- Upright at the seam between a side panel and an end cover of a low vehicle. Both are screwed to it, and it props the frame's corner pad.
- Datum: x and y from the vehicle's middle, z from the floor.
- Base plate below, upper face at z 49.5; corner pad above, underside at z 302, over the post only from x 245 and up to y 362. Both are welded steel.
- Outrigger: 30 mm square tube on the base plate, x 210 to 240, its end against the panel's leg at y 369.5 and welded to it.
- Side panel: inner face at y 373.5, two M6 screws from outside at x 246, z 68.5 and 283.
- End cover: flange against x 261, two M5 screws at y 358.5, z 130.75 and 220.75, with 15 mm washers. They are driven from the panel's side with the panel off. The cover must shift 2 mm to set its seams.
- Load: up to 1,200 N downward.
- Four corners, 600 a year.

Two covers meet here on faces at right angles, and the cover's screws must be reached from inside the panel's bay. An angle section gives both faces and stays open at the back; a closed tube would shut the screw heads in.

I saw 30 × 30 × 4 mm S235 angle to 252.5 mm, which fills the height between base plate and pad. The pad ends at y 362, so it bears on only 18.5 mm of the cover's leg: 74 mm², or 16 MPa under 1,200 N. Off centre there, the load also bends the angle, and the leg's free edge beside a 9 mm hole sees about 27 MPa. S235 yields at 235 MPa.

The panel's leg has two 8.7 mm holes, 15 mm from the corner, for M6 clinch nuts. They are pressed in before welding, while the back can still be reached by the tool, so the panel's screws need no spanner. The lower nut stands only 0.5 mm off the outrigger's side, so that tube is welded to the leg along its top edge, not beside the nut.

The cover's leg has two 9 mm holes. Round an M5 screw they give 2 mm each way, and the 15 mm washers still cover them. They are drilled on the welded frame, which takes out the weld's error first. Rolled angle of this size has a 5 mm root radius, which reaches 9 mm from the corner, while a washer's edge comes to 7.5 mm, and to 5.5 mm with the cover shifted. On the bare root the washers would ride up and not lie flat. So before welding I mill the root square, flush with both legs, over 24 mm of the length at each of these holes. A washer that shifts 2 mm each way sweeps 19 mm of it, which leaves 2.5 mm at each end for the weld's error.

The model, in CadQuery:

```python
"""Side post. The origin is its outer corner at mid-height, which is x 261, y 373.5, z 175.75 on the vehicle; x and y run inward from there, along the panel's leg and the cover's leg."""

import cadquery as cq

SIDES = (1, -1)  # above and below mid-height
SKIRT_Z = 45
DECK_TOP, DECK_T = 320, 10
DECK_Z = DECK_TOP - DECK_T
SKIN_T = 1.5
COVER_X = 261  # edge of the end covers
COVER_HOLES = {4: 8, 5: 9}  # under heavy washers, they let a cover lie 2 mm off the welded frame's holes
PANEL_SCREW_X = 246
CLINCH_NUTS = {5: (6.4, 8.7, 2), 6: (8.7, 11, 4)}  # hole, body, height
BASE_Z, BASE_T = SKIRT_Z + SKIN_T, 3
BASE_TOP = BASE_Z + BASE_T
PAD_T = 8
PAD_Z = DECK_Z - PAD_T
POST, POST_T, POST_SCREW_END, FLANGE_SCREW_Z = 30, 4, 19, 45
ROOT_R, MILLED_L = 5, 24  # root radius of the rolled angle, and the length milled square for each cover washer
POST_L, POST_MID = PAD_Z - BASE_TOP, (PAD_Z + BASE_TOP) / 2
PANEL_SCREW_Z = [POST_MID + s * (POST_L / 2 - POST_SCREW_END) for s in SIDES]


post = (
    cq.Workplane("XY")
    .polyline([(0, 0), (POST, 0), (POST, POST_T), (POST_T, POST_T), (POST_T, POST), (0, POST)])
    .close()
    .extrude(POST_L / 2, both=True)
    .edges(cq.selectors.NearestToPointSelector((POST_T, POST_T, 0)))
    .fillet(ROOT_R)
)

# milled before welding, so that the cover's washers lie flat
milled = (
    cq.Workplane("XY")
    .pushPoints([(POST_T, POST_T, s * FLANGE_SCREW_Z) for s in SIDES])
    .box(ROOT_R, ROOT_R, MILLED_L, centered=(False, False, True))
)
panel_holes = (
    cq.Workplane("XZ")
    .pushPoints([(COVER_X - PANEL_SCREW_X, z - POST_MID) for z in PANEL_SCREW_Z])
    .circle(CLINCH_NUTS[6][0] / 2)
    .extrude(-POST_T)
)
cover_holes = (
    cq.Workplane("YZ")
    .pushPoints([(POST / 2, s * FLANGE_SCREW_Z) for s in SIDES])
    .circle(COVER_HOLES[5] / 2)
    .extrude(POST_T)
)

result = post.cut(milled).cut(panel_holes).cut(cover_holes)
```
